- A toothed belt on a motor shaft must not run off toward the motor. The other pulley of the drive has no rims.
- This part stops the belt on that side and holds the motor's pulley at its distance.
- Datum: shaft shoulder, 25 mm across. Pulley face at 13 mm; nearer edge of the belt at 14 mm.
- Shaft 19 mm; its key, 6 mm wide, stands 2.5 mm proud from 4 mm onward.
- The back of the belt lies 20.5 mm from the axis.
- The part turns in an opening 64 mm wide.
- A screw in the shaft's end clamps pulley and part against the shoulder. 1,680 rpm, dry, 400 a year.

Two jobs lie close together on one shaft, so one turned piece does both: a hub as spacer and a thin rim as guide. The overall length is the 13 mm from shoulder to pulley.

The rim is 54 mm in diameter. It stands 6.5 mm higher than the back of the belt and still leaves 5 mm to the opening. It needs only 2.5 mm of thickness, since a belt that wanders pushes sideways with little force. Over its outer 3 mm, the guiding face falls back by 0.6 mm, so that a belt that goes on askew slides into place and isn't cut.

The hub is 30 mm across and covers the whole shoulder, so the clamping force goes straight through. The key begins inside the hub's length, so a keyway is broached right through and leaves 2.7 mm of wall above it.

C45 bar is turned, broached and tumbled; the last step takes off burrs that would wear the belt.

The part in build123d (millimetres):

```python
"""Belt flange. Its axis is z; the shaft's shoulder lies at z = 227 and the pulley's face at z = 240."""

import math
from build123d import *

BREAK = 0.3
UNDERCUT, UNDERCUT_SIZES = "undercut", (2.5, 0.3, 0.6, 15)  # DIN 509 E0.6x0.3: width, depth, radius, run-out angle
MOTOR_KEY = (6, 6, 32)
KEYWAY = {5: (3, 2.3, 0.4), 6: (3.5, 2.8, 0.4), 8: (4, 3.3, 0.4)}
PULLEY_X = (240, 267.5)
FLANGE_D = 54
FLANGE_T = 2.5
PULLEY_HUB_D = 30
FLANGE_LEAD = (3, 0.6)
MOTOR_FACE_X = 227
MOTOR_SHAFT_D = 19


def half_section(*points):
    """A closed outline of (radius, z) or (radius, z, fillet), to be revolved about z."""
    with BuildSketch(Plane.XZ) as sketch:
        Polygon(*[point[:2] for point in points], align=None)
        for r, z, radius in [point for point in points if len(point) == 3]:
            fillet(sketch.vertices().sort_by_distance((r, z))[0], radius)
    return sketch.sketch


def turned(*corners):
    """The outline of a turned piece from its square corners, anticlockwise: (radius, z, how the corner is finished).
    A size chamfers an outside corner and rounds an inside one, a pair of sizes is a lead-in, and UNDERCUT relieves a ground seat."""
    points = []
    for before, (r, z, how), after in zip(corners[-1:] + corners[:-1], corners, corners[1:] + corners[:1]):
        back, on = (Vector(other[0] - r, other[1] - z).normalized() for other in (before, after))
        across, along = round(back.X + on.X), round(back.Y + on.Y)
        if how == UNDERCUT:
            width, depth, radius, angle = UNDERCUT_SIZES
            floor = r - across * depth
            new = [(r, z + along * width), (floor, z + along * (width - depth / math.tan(math.radians(angle)))), (floor, z, radius)]
        elif not how:
            new = [(r, z)]
        elif back.cross(on).Z > 0:
            new = [(r, z, how)]
        else:
            wide, long = how if isinstance(how, tuple) else (how, how)
            new = [(r, z + along * long), (r + across * wide, z)]
        points += [point for point in (new if abs(back.Y) > abs(back.X) else new[::-1]) if not points or math.dist(point[:2], points[-1][:2]) > 1e-6]
    return points


def panel(u, v, radius=0):
    """A rectangle between two pairs of coordinates."""
    with BuildSketch() as sketch:
        Polygon((u[0], v[0]), (u[1], v[0]), (u[1], v[1]), (u[0], v[1]), align=None)
        if radius:
            fillet(sketch.vertices(), radius)
    return sketch.sketch


def keyway_reach(key, d):
    return d / 2 + KEYWAY[key[0]][1]


def keyway(key, d, start, end, root=0):
    """The room of a broached keyway on the +x side of a bore."""
    with BuildPart() as way:
        with BuildSketch(Plane.XY.offset(start)):
            add(panel((0, keyway_reach(key, d)), (-key[0] / 2, key[0] / 2), root))
        extrude(amount=end - start)
    return way.part


def belt_flange_outline():  # clamped between the small pulley and the motor shaft's shoulder
    bore, hub, rim, back = MOTOR_SHAFT_D / 2, PULLEY_HUB_D / 2, FLANGE_D / 2, PULLEY_X[0] - FLANGE_T
    return turned((bore, MOTOR_FACE_X, 0.5), (hub, MOTOR_FACE_X, 0.5), (hub, back, 0.8), (rim, back, BREAK),
                  (rim, PULLEY_X[0], FLANGE_LEAD), (bore, PULLEY_X[0], 0.5))


with BuildPart() as flange:
    revolve(half_section(*belt_flange_outline()), Axis.Z)
    add(keyway(MOTOR_KEY, MOTOR_SHAFT_D, MOTOR_FACE_X, PULLEY_X[0]), mode=Mode.SUBTRACT)

result = flange.part
```
